Each upright of a machine frame stands on an M16 levelling foot, and this piece passes the load from one to the other. The upright is an L of two 30 mm square cells about an inner edge, with a quarter round of 30 mm radius filling the outside; with that edge as origin, its two M8 threads lie at (15, -15) and (-15, 15) and are 20 mm deep. Between them, on the outer side, the upright is hollow within a radius of 28 mm, so a stud may rise into it. The worst load is 1.5 kN upward from the foot. Nothing may stick out beyond the upright, because people walk past, and the foot's lock nut bears from below. A year's build takes 240, on factory floors that are washed.

The plate follows the upright's outer sides. At the inner edge it runs straight across from one cell to the other, and there it sticks out up to 21 mm beyond the upright, toward the inside of the machine. The brief allows nothing to stick out, so the outline must turn in to the inner edge, with a further corner at (0, 0) between (30, 0) and (0, 30). That still leaves 7.6 mm of steel beside the foot's thread and 6 mm beside the countersinks. The foot's thread cannot sit on the line between the two M8 screws, where the inner edge leaves no room. It goes to (-11, -11), under the hollow, and the stud can then rise into the upright as the foot is adjusted.

Thickness follows from the thread: 20 mm gives M16 a full 1.25 diameters of engagement in mild steel. The same depth sinks the M8 heads in 17.9 mm countersinks, which leaves the underside flat for the lock nut. Bending is small. The foot pushes 15.6 mm off the screw line, so 1,500 x 15.6 = 23,400 N mm acts on about 49 mm of net width: 23,400/(49 x 20²/6) = 7 MPa.

At 240 a year the outline is laser-cut from S235, then drilled, countersunk and tapped. Tumbling takes off the burrs, and zinc plating protects it on wet floors.

The part in FreeCAD (millimetres):

```python
"""Foot plate."""

import FreeCAD as App
import Part
from FreeCAD import Vector

CLEAR = {3: 3.4, 4: 4.5, 5: 5.5, 6: 6.6, 8: 9}
CELL = 30
PROFILE_R = 2
FOOT_PLATE_T = 20
FOOT_OFFSET = -11


def plain(at, d, depth, sink):
    hole = Part.makeCylinder(d / 2, depth, at)
    return hole.fuse(Part.makeCone(sink / 2, d / 2, (sink - d) / 2, at))


def rounded(corners, thickness):
    points = [Vector(x, y, 0) for x, y, radius in corners]
    plate = Part.Face(Part.makePolygon(points + points[:1])).extrude(Vector(0, 0, thickness))
    for x, y, radius in corners:
        middle = Vector(x, y, thickness / 2)
        plate = plate.makeFillet(radius, [e for e in plate.Edges if e.CenterOfMass.distanceToPoint(middle) < 1e-4])
    return plate


POST_CORES = ((CELL / 2, -CELL / 2), (-CELL / 2, CELL / 2))
FOOT_PLATE = [(-CELL, -CELL, CELL), (CELL, -CELL, PROFILE_R), (CELL, 0, PROFILE_R), (0, CELL, PROFILE_R), (-CELL, CELL, PROFILE_R)]
FOOT_PLATE_HOLES = [
    Part.makeCylinder(16 / 2, FOOT_PLATE_T, Vector(FOOT_OFFSET, FOOT_OFFSET, 0)),
    *(plain(Vector(x, y, 0), CLEAR[8], FOOT_PLATE_T, 17.9) for x, y in POST_CORES),
]

result = rounded(FOOT_PLATE, FOOT_PLATE_T).cut(FOOT_PLATE_HOLES)
Part.show(result)
```
